In a walking toy, this gear turns the crank, and has to let go when a child holds a leg. Heights are from the crank wheel's clutch face, on which the gear sits.
- Driven by a 12-tooth pinion, module 0.5, 20 degrees, profile shift +0.3, 18 mm away. The pinion spans −0.3 to 4.9 mm; a larger wheel starts above it.
- The crank wheel has eight radial face teeth, 0.8 mm high and 2.4 mm wide at the foot, with 45 degree flanks, from 3.6 to 6.5 mm radius.
- Both turn about a 2 mm steel shaft, at 75 rpm.
- A coil spring, 5 mm inside and 6 mm outside, presses on the gear's back with 5.7 N, and 6.5 N once it has lifted 0.8 mm.
- A step asks for up to 28 mN m. Above that the gear may slip, and must re-engage by itself.
- Greased; 200,000 a year.

An 18 mm centre distance at module 0.5 takes 72 teeth, so this gear has 60, with a shift of −0.3 to match the pinion. The teeth are 3.2 mm wide. Lifted by 0.8 mm they reach 4.0 mm, still on the pinion and 0.9 mm below the larger wheel.

The clutch is moulded into the gear: eight pockets in its lower face match the crank wheel's teeth with 0.02 mm to spare. At the tops of the 45 degree flanks, 6.5 N at a mean radius of 5.05 mm holds 33 mN m even without friction, more than the 28 a step needs. Friction raises the slip point, which has to be measured.

On the back a spigot, 4.5 mm across at its tip and 2.4 mm high, centres the spring and lengthens the 2.1 mm bore to 5.6 mm, so the gear lifts without tipping. A recess 0.9 mm deep evens out the wall and leaves 1.5 mm over the pockets. Acetal suits the sliding faces.

The part in CadQuery (millimetres):

```python
"""Output gear."""

import math
import cadquery as cq

MODULE, SHIFT, BACKLASH = 0.5, 0.3, 0.1
OUTPUT_N = 60
RUN_D = 2.1
OUTPUT_T = 3.2
DOGS = 8
DOG_H = 0.8
DOG_W = 2.4
DOG_R = (3.6, 6.5)
DOG_FLANK = 45
SPRING_D = 6
SPRING_WIRE = 0.5


def tan(degrees):
    return math.tan(math.radians(degrees))


def polar(r, degrees):
    return r * math.cos(math.radians(degrees)), r * math.sin(math.radians(degrees))


def turned(*points):
    """A profile of (radius, depth) points turned about Z."""
    return cq.Workplane("XZ").polyline(points).close().revolve(360, (0, 0), (0, 1))


def teeth(count, shift, height):
    """An involute spur gear of 20 degrees; the middle of one tooth lies on X."""
    pitch = MODULE * count / 2
    base, root, tip = pitch * math.cos(math.radians(20)), pitch - MODULE * (1.25 - shift), pitch + MODULE * (1 + shift)

    def involute(r):
        a = math.acos(min(base / r, 1))
        return math.degrees(math.tan(a) - a)

    def half(r):
        thickness = MODULE * (math.pi / 2 + 2 * shift * tan(20)) - BACKLASH / 2
        return math.degrees(thickness / (2 * pitch)) + involute(pitch) - involute(r)

    mid = (root + tip) / 2
    gear = cq.Workplane("XY").moveTo(*polar(root, -half(root)))
    for k in range(count):
        middle = k * 360 / count
        if k:
            gear = gear.lineTo(*polar(root, middle - half(root)))
        gear = (
            gear.threePointArc(polar(mid, middle - half(mid)), polar(tip, middle - half(tip)))
            .lineTo(*polar(tip, middle + half(tip)))
            .threePointArc(polar(mid, middle + half(mid)), polar(root, middle + half(root)))
        )
    return gear.close().extrude(height)


def bore(d, z0, z1):
    """A bore with a lead-in at both ends."""
    return turned((0, z0), (d / 2 + 0.2, z0), (d / 2, z0 + 0.3), (d / 2, z1 - 0.3), (d / 2 + 0.2, z1), (0, z1))


def dogs(z, grow=0.0):
    """The crank wheel's face teeth, standing on height z and enlarged by grow; cut from the gear, they leave its pockets."""
    foot, top = DOG_W / 2 + grow, DOG_W / 2 - DOG_H * tan(DOG_FLANK) + grow
    tooth = (
        cq.Workplane("YZ")
        .workplane(offset=DOG_R[0] - 2 * grow)
        .polyline([(-foot, z), (-top, z + DOG_H + grow), (top, z + DOG_H + grow), (foot, z)])
        .close()
        .extrude(DOG_R[1] - DOG_R[0] + 4 * grow)
    )
    return [tooth.rotate((0, 0, 0), (0, 0, 1), k * 360 / DOGS) for k in range(DOGS)]


gear = teeth(OUTPUT_N, -SHIFT, OUTPUT_T)
gear = gear.cut(turned((3.8, OUTPUT_T), (4.1, OUTPUT_T - 0.9), (12.5, OUTPUT_T - 0.9), (12.8, OUTPUT_T)))

post_r = (SPRING_D - 2 * SPRING_WIRE - 0.5) / 2
post_z0, post_z1 = OUTPUT_T - 0.5, OUTPUT_T + 2.4
gear = gear.union(
    turned((0, post_z0), (post_r + (post_z1 - post_z0) * tan(2), post_z0), (post_r, post_z1), (0, post_z1))
)

for dog in dogs(0, 0.02):
    gear = gear.cut(dog)

result = gear.cut(bore(RUN_D, 0, OUTPUT_T + 2.4))
```
